The last piece of a prosthetic finger is what touches the world: it must grip smooth things, spare delicate ones and look like a fingertip.

Sizes are in mm from the finger's middle joint, x to the tip, z to the back.
- The rigid segment behind it ends at x 26 with a rounded face 9.8 wide and 9.6 high.
- From that face a tongue sticks out: 8 long, 4 wide, 3.6 high, centred.
- The gripping side faces -z. Up to 32 N presses on it, near x 34.
- It must not come off in use, though a worn one may be cut away.
- Skin grease, dust and daily wiping.

Needed: 1,200 a year.

Grip and softness call for an elastomer. TPU stands up to abrasion and grease, and 1,200 a year justify a small mould.

The outline starts flush with the segment at 9.8 x 9.6 mm, bends toward the palm and closes in a dome at x 43.5. A flat pad at z -5.7 gives the pinch an area to press on where a round tip would touch at a point. On the back, a sloping flat from x 37.5 suggests a nail.

The pocket is about 0.25 mm wider and higher than the tongue at its mouth and tapers slightly, while the tongue is straight. This leaves a thin gap for adhesive, 0.13 mm a side at the mouth and 0.045 mm at the tongue's end. It is a little deeper than the tongue is long, so the tip seats on the segment's face and not on the tongue's end. The TPU under the tongue is 2.9 mm thick at the segment's face and 3.6 mm at the tongue's end. The pad's middle is 4 mm beyond it, so the tip gives a little under load.

CAD program (CadQuery, mm):

```python
"""Fingertip."""

import math
import cadquery as cq

DRAFT = 0.6
DISTAL_END = 26
TONGUE = (8, 4, 3.6)
TIP_ROWS = [(DISTAL_END, -4.9, 4.9, -4.8, 4.8, 2.8), (31, -5, 5, -5.2, 5.1, 2.6), (36, -4.9, 4.9, -6, 2.9, 2.4), (43.5, -4.7, 4.7, -7, -0.6, 2.4)]
TIP_PAD = (38, -5.7, -4)
TIP_NAIL = (37.5, -0.5, 12)


def section(x, y0, y1, z0, z1, n, mid):
    """The outline across X at x: y0 to y1 wide at height mid, z0 to z1 high. n: 2 an ellipse, 3 full, 6 nearly square."""
    y, half, edges = (y0 + y1) / 2, (y1 - y0) / 2, []
    for high in (z1 - mid, z0 - mid):
        turns = [k * math.pi / 400 for k in range(401)]
        rise = [abs(math.sin(t)) ** (2 / n) if 0 < k < 400 else 0 for k, t in enumerate(turns)]
        fine = [cq.Vector(x, y + half * math.copysign(abs(math.cos(t)) ** (2 / n), math.cos(t)), mid + high * r) for t, r in zip(turns, rise)]
        run = [0.0]
        for a, b in zip(fine, fine[1:]):
            run.append(run[-1] + (b - a).Length)
        points = [fine[0]]
        for k in range(1, 12):
            s = run[-1] * k / 12
            i = sum(r <= s for r in run) - 1
            points.append(fine[i] + (fine[i + 1] - fine[i]) * ((s - run[i]) / (run[i + 1] - run[i])))
        points.append(fine[-1])
        ways = [cq.Vector(0, 0, math.copysign(run[-1] / 12, way * high)) for way in (1, -1)]
        edges.append(cq.Edge.makeSpline(points, tangents=ways, parameters=[float(k) for k in range(13)], scale=False))
    return cq.Wire.assembleEdges(edges)


def rounded(s, depth):
    """Rows that close the end s over depth with a dome."""
    x, y0, y1, z0, z1, n, mid = s
    y, out = (y0 + y1) / 2, []
    for f in (0.12, 0.2, 0.3, 0.4, 0.5, 0.6, 0.7, 0.8, 0.87, 0.93, 0.97, 0.99, 1):
        out.append((x + depth * (1 - math.sqrt(1 - f * f)), y + (y0 - y) * f, y + (y1 - y) * f, mid + (z0 - mid) * f, mid + (z1 - mid) * f, n, mid))
    return out


def even(rows):
    """Rows at even steps, on curves that pass through the given ones and never overshoot them: a loft through uneven sections bulges."""
    steps = [math.hypot(b[0] - a[0], max(abs(v - u) for u, v in zip(a[1:5], b[1:5]))) for a, b in zip(rows, rows[1:])]
    rates = [[(v - u) / h for u, v in zip(a, b)] for a, b, h in zip(rows, rows[1:], steps)]
    slopes = [rates[0], *([2 * p * q / (p + q) if p * q > 0 else 0 for p, q in zip(a, b)] for a, b in zip(rates, rates[1:])), rates[-1]]
    out, count = [], min(max(round(sum(steps) / 15), 20), 40)
    for i in range(count):
        s, k = i * sum(steps) / (count - 1), 0
        while k < len(steps) - 1 and s > steps[k]:
            s, k = s - steps[k], k + 1
        t, h = s / steps[k], steps[k]
        out.append([(1 + 2 * t) * (1 - t) ** 2 * a + t * (1 - t) ** 2 * h * p + t * t * (3 - 2 * t) * b + t * t * (t - 1) * h * q for a, b, p, q in zip(rows[k], rows[k + 1], slopes[k], slopes[k + 1])])
    return out


def body(rows, end):
    """A smooth solid along X through rows (x, y0, y1, z0, z1, n), cut square at the first x and closed by a dome of depth end inside the last."""
    rows = [(*r, (r[3] + r[4]) / 2) for r in rows]
    rows = rows[:-1] + rounded(rows[-1], -end)[::-1]
    return cq.Workplane(obj=cq.Solid.makeLoft([section(*r) for r in even(rows)]))


def drafted_box(plane, width, height, depth, draft=DRAFT):
    """A box that stands on the plane and narrows away from it."""
    lean = 2 * depth * math.tan(math.radians(draft))
    return (
        cq.Workplane(plane)
        .rect(width, height)
        .workplane(offset=depth)
        .rect(width - lean, height - lean)
        .loft(ruled=True)
    )


def tip_pocket():
    return drafted_box(cq.Plane.named("YZ", origin=(DISTAL_END - 2, 0, 0)), TONGUE[1] + 0.3, TONGUE[2] + 0.3, TONGUE[0] + 2.2)


def tip_outside(rows, pad, nail):
    pad_cut = (
        cq.Workplane("XY")
        .box(24, 14, 5)
        .translate((0, 0, -2.5))
        .rotate((0, 0, 0), (0, 1, 0), -pad[2])
        .translate((pad[0], 0, pad[1]))
    )
    x, z, slope = nail
    nail_cut = (
        cq.Workplane("XZ")
        .polyline([(x, z), (x + 10, z - 10 * math.tan(math.radians(slope))), (x + 10, z + 5), (x - 2, z + 5)])
        .close()
        .extrude(7, both=True)
    )
    return body(rows, end=4).cut(pad_cut).cut(nail_cut)


result = tip_outside(TIP_ROWS, TIP_PAD, TIP_NAIL).cut(tip_pocket())
```
